Four posts and a small circuit board stand on this part, the bottom of a connector box behind a robot's foot. Distances run back from the foot's rear face and sideways from the middle line. The posts, with M5 threads, stand at 7 back and 150 to each side, and at 157 back and 213 to each side. The board's M3 standoffs stand at 54 and 144 back, and at 75 and 195 to one side. A folded steel wall, 1.9 mm thick, stands round the edge. Its outside runs from 162 to each side at the face, by slanted corners, to 220 at 58 back, and ends 164 back. At the face the wall is open for 90 to each side of the middle, and there the foot closes the box. The floor's upper face lies 10 mm above the hall's floor, and the screws come from below. The box must keep dust out. Make 400 a year.

The load is a board and the pull of the lid's screws through the posts, so a thin flat sheet is enough: 1.21 mm DC01, laser cut.

Its outline follows the wall's outside, so the wall stands on the sheet instead of round it. The seam then lies on the outer corner, where it can be welded in short stitches with the box still empty. Stitches alone would let dust in, though: the seam stays open between them, and for 180 mm the front edge only butts against the foot. So a 3 mm bead of sealant closes the seam from inside after painting. A second one closes the front edge once the box is on the foot. It is laid from below, before the robot is set down, as the cables lie in the way above; the foot's face reaches 4.8 mm below the sheet, which leaves the bead its corner. The posts, 10 mm thick, stand only 0.1 mm from the wall, so they are screwed down while the seam's bead is still wet, and squeeze it flat.

There are only eight holes: four of 5.5 mm for the posts and four of 3.4 mm for the standoffs. The underside lies 8.8 mm above the hall's floor. An M5 button head with a toothed washer takes 3.5 mm of that and leaves 5.3 mm, so the sheet needs no dishing. Steel also lets the toothed washers bond the posts to earth.

The part in CadQuery (millimetres):

```python
"""Box floor. X = 0 is the robot's middle, and the foot's rear face lies at X = DUCT_X; back is -X. Z = 0 is the sheet's underside."""

import cadquery as cq

CLEAR = {3: 3.4, 4: 4.5, 5: 5.5, 6: 6.6, 8: 9, 10: 11}  # screw: clearance hole
DUCT_X = -286
SHEET, FLOOR_SHEET, BEND_R = 1.9, 1.21, 2
BOX_PLAN = [(DUCT_X, 90), (DUCT_X, 162), (DUCT_X - 58, 220), (-450, 220)]  # one half, outside
BOX_POSTS = [(x, side * y) for x, y in ((BOX_PLAN[3][0] + 7, BOX_PLAN[3][1] - 7), (DUCT_X - 7, 150)) for side in (1, -1)]
BOARD_AT = (-385, -135)
BOARD_HOLES = [(x, y) for x in (-45, 45) for y in (-60, 60)]


def box_face():
    half = BOX_PLAN[1:]
    return half + [(x, -y) for x, y in half[::-1]]


BOARD_POSTS = [(BOARD_AT[0] + x, BOARD_AT[1] + y) for x, y in BOARD_HOLES]

# Sealant closes the welded seam after painting, and the front edge once the box is on the foot.
result = (
    cq.Workplane("XY")
    .polyline(box_face())
    .close()
    .extrude(FLOOR_SHEET)
    .edges("|Z")
    .fillet(SHEET + BEND_R)
    .faces(">Z")
    .workplane(origin=(0, 0, 0))
    .pushPoints(BOX_POSTS)
    .hole(CLEAR[5])
    .pushPoints(BOARD_POSTS)
    .hole(CLEAR[3])
)
```
